- Slowest gear of a 15:1 drive: takes power from a worm at 3000 rpm and turns the output shaft at 200 rpm.
- Worm: case-hardened and polished steel, two starts, right hand, lead 9.62, pitch circle 15, tip circle 18, root circle 11.4, flanks at 20°. Its axis crosses the wheel's at 90°, 31 mm away.
- Shaft: seat 12.032 across and 13 long, between a collar and a spacer, both 16 across. The wheel must slide over a 12.008 journal to reach it.
- Key: 4 wide, 12 long with round ends, its top 7.5 from the axis.
- Room: 52 across.
- Torque 3.5 N m continuous, 7.8 N m for 2 s; up to 420 N along the shaft passes into the spacer. Synthetic grease at up to 90 °C.
- 10,000 a year.

Two starts and 15:1 give 30 teeth. The worm slides at about 2.4 m/s, so the wheel is bronze, which runs well against hard steel and takes the wear itself.

A plain helical wheel would touch the worm at a point. Here tips, flanks and roots wrap the worm, so contact is a line across the 11 mm rim. The wheel is 50.8 across and 50 at its throat, which clears the worm's root by 0.3. The flanks fall away by up to 0.04 at the rim's edges, to keep load off the corners. Backlash is 0.14.

The blank is turned, and the keyway broached. A small cutter then mills the gaps one by one. This leaves fine steps that wear off in running in.

The hub is 13 wide to fill the seat. Its bore of 12.02 clears the journal and is 0.012 tight on the seat. At peak the key presses with 7.8 / 0.00675 / (1.5 x 8) = 96 MPa.

The part in CadQuery (millimetres):

```python
"""Worm wheel. Tips, flanks and roots wrap the worm, which bears along a line across the rim."""

from math import acos, asin, atan2, cos, degrees, hypot, pi, radians, sin, sqrt, tan
import cadquery as cq

LEAD_IN = 0.5
MODULE, PRESSURE_ANGLE, STARTS, TEETH, BACKLASH = 1.5, 20, 2, 30, 0.14
WORM_PITCH_R = 7.5
LEAD_ANGLE = degrees(asin(STARTS * MODULE / (2 * WORM_PITCH_R)))
AXIAL_MODULE = MODULE / cos(radians(LEAD_ANGLE))
WORM_LEAD, THREAD_W, FLANK_SLOPE = STARTS * pi * AXIAL_MODULE, pi * AXIAL_MODULE / 2, tan(radians(PRESSURE_ANGLE))
CENTRES, WHEEL_R, WHEEL_W, WHEEL_KEYWAY = 31, 25.4, 13, 7.8
WHEEL_RIM_W, WHEEL_HUB_R, END_RELIEF = 11, 11, 0.04
WHEEL_BORE_R = 6.01  # slides over the bearing's journal
WHEEL_PITCH_R, THROAT_R, HOB_R = TEETH * AXIAL_MODULE / 2, WORM_PITCH_R - MODULE, WORM_PITCH_R + 1.25 * MODULE
KEY_W = 4


def polar(r, angle):
    return r * cos(radians(angle)), r * sin(radians(angle))


def gap_root(z):
    return CENTRES - sqrt(HOB_R ** 2 - z ** 2)


def gap_flank(r, z, side):
    """The angle to which a hob of the worm's form opens a gap of the wheel, at radius r and height z, as the two roll together."""
    reach, angles = acos(gap_root(z) / r), []
    for a in (reach * k / 100 for k in range(-100, 101)):
        height = CENTRES - r * cos(a)
        half = (THREAD_W + BACKLASH) / 2 + (WORM_PITCH_R - hypot(height, z)) * FLANK_SLOPE + END_RELIEF * (2 * z / WHEEL_RIM_W) ** 4
        along = side * half + WORM_LEAD * atan2(z, height) / (2 * pi)
        angles.append(degrees(a + (along - r * sin(a)) / WHEEL_PITCH_R))
    return max(angles) if side > 0 else min(angles)


def tooth_gap(z):
    """The section at height z of the gap that lies half a pitch from +x."""
    radii = [gap_root(z) + (WHEEL_R + 0.2 - gap_root(z)) * (k / 6) ** 1.5 for k in range(7)]
    left, right = ([polar(r, 180 / TEETH + gap_flank(r, z, side)) for r in radii] for side in (1, -1))
    return (
        cq.Workplane("XY", origin=(0, 0, z))
        .spline(right)
        .lineTo(*left[-1])
        .spline(left[::-1])
        .close()
        .val()
    )


WHEEL_SIDE = [(WHEEL_BORE_R, WHEEL_W / 2 - LEAD_IN), (WHEEL_BORE_R + LEAD_IN, WHEEL_W / 2), (WHEEL_HUB_R, WHEEL_W / 2), (WHEEL_HUB_R + 1, WHEEL_RIM_W / 2),
              (WHEEL_R - LEAD_IN, WHEEL_RIM_W / 2), (WHEEL_R, WHEEL_RIM_W / 2 - LEAD_IN)]

# the gaps are milled in steps of 0.05 that wear off in running in, in place of plunge hobbing
gap = cq.Solid.makeLoft([tooth_gap(k * (WHEEL_RIM_W + 0.4) / 8) for k in range(-4, 5)])
gaps = cq.Workplane("XY").polarArray(0, 0, 360, TEETH).eachpoint(lambda loc: gap.moved(loc))

wheel = (
    cq.Workplane("XZ")
    .polyline(WHEEL_SIDE + [(r, -z) for r, z in WHEEL_SIDE[::-1]])
    .close()
    .revolve(360, (0, 0, 0), (0, 1, 0))
    .cut(cq.Workplane(obj=cq.Solid.makeTorus(CENTRES, THROAT_R)))
    .cut(gaps)
    .cut(cq.Workplane("XY").box(WHEEL_KEYWAY, KEY_W, WHEEL_W + 2, centered=(False, True, True)))
)

result = wheel
```
